- Guides one of two upright rods that carry a feeler bar under a gripper. The rods are 12 in diameter, 840 apart and fixed square to the bar.
- The bar rises up to 50 when a panel touches it, and either end may do so alone. It must never jam.
- Datum: the rod's axis, at mid-height of the frame.
- Frame: a 60 x 60 slotted profile whose near face is 38 from the axis, towards the other rod. Slots at 15 above and 15 below mid-height take M6 nuts.
- Collars of 28 diameter on the rod stop against the guide's top, 30 up, and its underside, 30 down.
- A sensor plate is screwed to one side face, 30 from the axis, with two M5 screws.
- Dust, no lubrication. 120 a year.

When one end rises by 50 mm over 840, bar and rods lean by 3.4 degrees. A plain bore 60 mm long would seize, so the hole is a slot, long in the direction of the other rod.

Across, it is 12.5 mm wide over the whole height, which gives 0.5 mm of play. Along, only the middle 10 mm guide the rod: there the slot is 15 mm long, with 3 mm of play. Above and below it opens to 19.5 mm, since over 30 mm of height the leaning rod moves 1.8 mm sideways. The collars still find metal to land on at both faces.

It is milled from a 6061 block, the slot from both sides. The dry rod slides on bare aluminium, so wear is to be tested.

The block is 60 mm high, like the profile, and 60 wide. Two M6 screws go through it to the slots, one high and one low on opposite sides, so it can't twist. Their heads are sunk 10 mm. Two M5 threads in the side take the sensor plate.

The part in OpenSCAD (millimetres):

```openscad
/* Feeler guide. */

$fn = 96;

M5_PITCH = 0.8;
M5_CORE = 4.2;
M6_CLEAR = 6.6;
M6_SINK = 11;
MEMBER = 60;
MEMBER_GAUGE = 704;
SLOT_PITCH = 30;
HANGER_SPAN = 840;
HANGER_REACH = (HANGER_SPAN - MEMBER_GAUGE) / 2;
FEELER_ROD_D = 12;
GUIDE_W = 60;
GUIDE_NOSE = 14;
GUIDE_SCREW_X = 17;
GUIDE_GRIP = 42;
GUIDE_PLAY = 0.5;
// a short land in a slot, so that either end of the feeler rises by its whole stroke alone
GUIDE_LAND = 10;
GUIDE_WAIST = 2.5;
GUIDE_RELIEF = 7;
FEELER_PLATE_HOLES = [[-8, -14], [8, -14]];
eps = 0.01;

GUIDE_BACK = HANGER_REACH - MEMBER / 2;
GUIDE_HOLES = [for (s = [-1, 1]) [s * GUIDE_SCREW_X, -GUIDE_NOSE, s * SLOT_PITCH / 2]];

// A hole up from z = 0, open at its foot.
module hole(d, depth) {
    translate([0, 0, -eps])
        cylinder(d = d, h = depth + eps);
}

// Tapped hole, drilled three pitches deeper than the thread.
module blind_thread(size, core, pitch, depth) {
    hole(size, depth);
    hole(core, depth + 3 * pitch);
}

module counterbore(clear, sink_d, through, sink) {
    hole(clear, through + eps);
    hole(sink_d, sink);
}

module rounded(w, h, r) {
    offset(r = r)
        square([w - 2 * r, h - 2 * r], center = true);
}

// A slot along y, its length taken between the centres of its ends.
module slot(length, width) {
    hull()
        for (s = [-1, 1])
            translate([0, s * length / 2])
                circle(d = width);
}

difference() {
    translate([0, (GUIDE_BACK - GUIDE_NOSE) / 2, 0])
        linear_extrude(height = MEMBER, center = true)
            rounded(GUIDE_W, GUIDE_BACK + GUIDE_NOSE, 2);

    linear_extrude(height = GUIDE_LAND + 2 * eps, center = true)
        slot(GUIDE_WAIST, FEELER_ROD_D + GUIDE_PLAY);

    for (s = [0, 1])
        mirror([0, 0, s])
            translate([0, 0, GUIDE_LAND / 2])
                linear_extrude(height = MEMBER)
                    slot(GUIDE_RELIEF, FEELER_ROD_D + GUIDE_PLAY);

    for (p = GUIDE_HOLES)
        translate(p)
            rotate([-90, 0, 0])
                counterbore(M6_CLEAR, M6_SINK, GUIDE_BACK + GUIDE_NOSE,
                            GUIDE_BACK + GUIDE_NOSE - GUIDE_GRIP);

    for (p = FEELER_PLATE_HOLES)
        translate([GUIDE_W / 2, p[0], p[1]])
            rotate([0, -90, 0])
                blind_thread(5, M5_CORE, M5_PITCH, 15);
}
```
